We need the cross-member that joins a narrow-aisle truck's two legs and carries its mast. Use x forward, y left and z up from the floor, with y = 0 on the centreline.

The legs' inner faces are at y = ±545, from z = 50 to 130, and are welded to your part. Both mast rails stand on its top at z = 120, over x = -60 to 100 and y = 400 to 460 on each side. Two bolting pads, x = -225 to 45 and y = 505 to 545 on each side, are welded on top. A height sensor needs two M6 threads in the top at x = -10, y = -200 and -140.

With the load held out sideways, one rail presses down with about 46 kN and the other pulls up with about 7. Nothing may hang below z = 50. Fore and aft there is room from x = -300 to 118. It works indoors, painted. We build 300 a year.

The rails fix the top at 120 and the ground clearance allows 70 mm of depth. A solid plate 60 thick fits and leaves its underside at 60. It is flame-cut from S355, which welds readily to the legs, and needs no fabrication of its own.

It is 1,090 long, to fill the space between the legs, and 370 wide, from x = -260 to 110. That carries the whole length of both pads and the rails.

The worst rail stands 115 from the leg, so bending is at most 46 kN x 0.115 m = 5.3 kN m. Even if only the 160 mm under the rail worked, its section modulus is 160 x 60² / 6 = 96,000 mm³ and the stress 55 MPa. The full width helps to keep the mast upright.

The sensor's two M6 threads are blind, 14 deep, so the underside stays closed. The cut edges get a 0.4 chamfer to hold paint.

CAD program (FreeCAD, mm):

```python
"""Mast beam."""

import FreeCAD as App
import Part
from FreeCAD import Vector

DOWN = Vector(0, 0, -1)
PITCH = {3: 0.5, 4: 0.7, 5: 0.8, 6: 1, 8: 1.25, 10: 1.5, 12: 1.75, 16: 2, 20: 2.5}  # ISO 261 coarse
EDGE_BREAK = 0.4  # on the plate's cut edges
LEG_IN = 545
BEAM_X, BEAM_Z = (-260, 110), (60, 120)
BUTTON_SCREWS = [(-30, 0), (30, 0)]
FORK_ENCODER = (-10, -170)


def drilled(d, depth, at, way):
    """A blind hole that ends in the drill's point."""
    hole = Part.makeCylinder(d / 2, depth, at, way)
    point = Part.makeCone(d / 2, 0, 0.3 * d, at + way * depth, way)
    return hole.fuse(point)


def tapped(d, depth, at, way):
    """A blind thread, drilled three pitches deeper."""
    hole = drilled(round(d - PITCH[d] + 0.01, 1), depth + 3 * PITCH[d], at, way)
    return hole.fuse(Part.makeCylinder(d / 2, depth, at, way)).removeSplitter()


def cut_edges(plate, levels):
    """The edges round both skins, but for those of round holes."""
    return [e for e in plate.Edges
            if isinstance(e.Curve, Part.Line)
            and any(abs(e.CenterOfMass.z - z) < 1e-4 for z in levels)]


beam = Part.makeBox(BEAM_X[1] - BEAM_X[0], 2 * LEG_IN, BEAM_Z[1] - BEAM_Z[0],
                    Vector(BEAM_X[0], -LEG_IN, BEAM_Z[0]))
for x, y in BUTTON_SCREWS:
    beam = beam.cut(tapped(6, 14, Vector(FORK_ENCODER[0] + y, FORK_ENCODER[1] + x, BEAM_Z[1]), DOWN))
beam = beam.makeChamfer(EDGE_BREAK, cut_edges(beam, BEAM_Z))

result = beam
Part.show(result)
```
